A small brushed motor in a toy drives a nylon crown gear of 34 teeth, module 0.5, and this pinion on its shaft has to give 3.4 to 1. The knurled shaft is 2 mm thick and ends 9.5 mm from the motor's face, with a bearing nose 6 mm across and 1.6 mm high round its foot. Seen from that face, the crown's teeth lie 7.2 to 8.2 mm away; their tips come within 2.15 mm of the shaft's axis and their roots lie at 3.25 mm. It turns at 7,400 rpm under load and 11,000 without, with 2.3 mN m at stall, and must hold on the shaft without glue. Yearly need: 60,000.

The ratio leaves ten teeth, and at module 0.5 the pinion is so small that its hold on the shaft decides the shape.

Shifting the teeth outward by 0.3 module reduces undercut and leaves 1.0 mm of acetal between root and bore. Their tips reach 3.1 mm from the axis, 0.15 mm short of the crown's roots. The toothed part is 4.3 mm long, so the 1 mm wide crown always finds full teeth.

The bore is 0.02 mm tight on the shaft. A plain hub, 5.6 mm across and 4 mm long, adds grip where the wall is thicker and ends 0.4 mm from the motor's nose.

The outer end is closed by a 0.8 mm floor. It stops on the shaft's tip, which sets the pinion's place without a gauge. The melt also enters at the middle of that floor, so no weld line runs along the stretched bore.

CAD program (FreeCAD, mm):

```python
"""Motor pinion."""

import math
import FreeCAD as App
import Part
from FreeCAD import Vector

DRAFT = 0.5  # degrees, on the hub; teeth and bore have none
PINION_GRIP = 0.02
CHAMFER = 0.3
MODULE, PRESSURE, SHIFT, BACKLASH = 0.5, 20, 0.3, 0.08
PINION_TEETH = 10
SHAFT = 2
PINION_FLOOR, PINION_LONG, PINION_HUB = 0.8, 4.3, (5.6, 4)


def polar(r, angle, z):
    return Vector(r * math.cos(math.radians(angle)), r * math.sin(math.radians(angle)), z)


def peg(d, root, tip):
    """A round boss or core about Z that is d across at its tip, with draft."""
    height = tip - root
    return Part.makeCone(d / 2 + height * math.tan(math.radians(DRAFT)), d / 2, height, Vector(0, 0, root))


def involute(angle):
    return math.tan(angle) - angle


def half_tooth(teeth, shift, r):
    """Half the angle, in radians, that a tooth takes at the radius r."""
    pitch_r, pressure = MODULE * teeth / 2, math.radians(PRESSURE)
    thick = MODULE * (math.pi / 2 + 2 * shift * math.tan(pressure)) - BACKLASH / 2
    return thick / 2 / pitch_r + involute(pressure) - involute(math.acos(min(pitch_r * math.cos(pressure) / r, 1)))


def gear(teeth, z):
    """Involute teeth, the first on +X. Pinions are shifted outward and wheels inward."""
    shift = SHIFT if teeth == PINION_TEETH else -SHIFT
    pitch_r = MODULE * teeth / 2
    root, tip = pitch_r + MODULE * (shift - 1.25), pitch_r + MODULE * (shift + 0.9)
    start = max(pitch_r * math.cos(math.radians(PRESSURE)), root + 0.2)
    radii = (root, start, (start + tip) / 2, tip)
    flanks = [
        [[polar(r, 360 * k / teeth + side * math.degrees(half_tooth(teeth, shift, r)), z) for r in radii] for side in (-1, 1)]
        for k in range(teeth)
    ]
    edges = []
    for (right, left), following in zip(flanks, flanks[1:] + flanks[:1]):
        edges += [
            Part.LineSegment(right[0], right[1]).toShape(),
            Part.Arc(right[1], right[2], right[3]).toShape(),
            Part.LineSegment(right[3], left[3]).toShape(),
            Part.Arc(left[3], left[2], left[1]).toShape(),
            Part.LineSegment(left[1], left[0]).toShape(),
            Part.LineSegment(left[0], following[0][0]).toShape(),
        ]
    return Part.Face(Part.Wire(edges))


def make_motor_pinion():
    """Closed at its end, which stops on the shaft and lets the melt in at the middle; most of the grip lies in its hub.
    Z = 0 is the outside of the closed end, 10.3 from the motor's face, and Z runs toward the motor."""
    r, top = (SHAFT - PINION_GRIP) / 2, PINION_LONG + PINION_HUB[1]
    pinion = gear(PINION_TEETH, 0).extrude(Vector(0, 0, PINION_LONG))
    pinion = pinion.fuse(peg(PINION_HUB[0], PINION_LONG, top)).removeSplitter()
    pinion = pinion.cut(Part.makeCylinder(r, top - PINION_FLOOR, Vector(0, 0, PINION_FLOOR)))
    pinion = pinion.cut(Part.makeCone(r, r + CHAMFER, CHAMFER, Vector(0, 0, top - CHAMFER)))
    return pinion.removeSplitter()


result = make_motor_pinion()
Part.show(result)
```
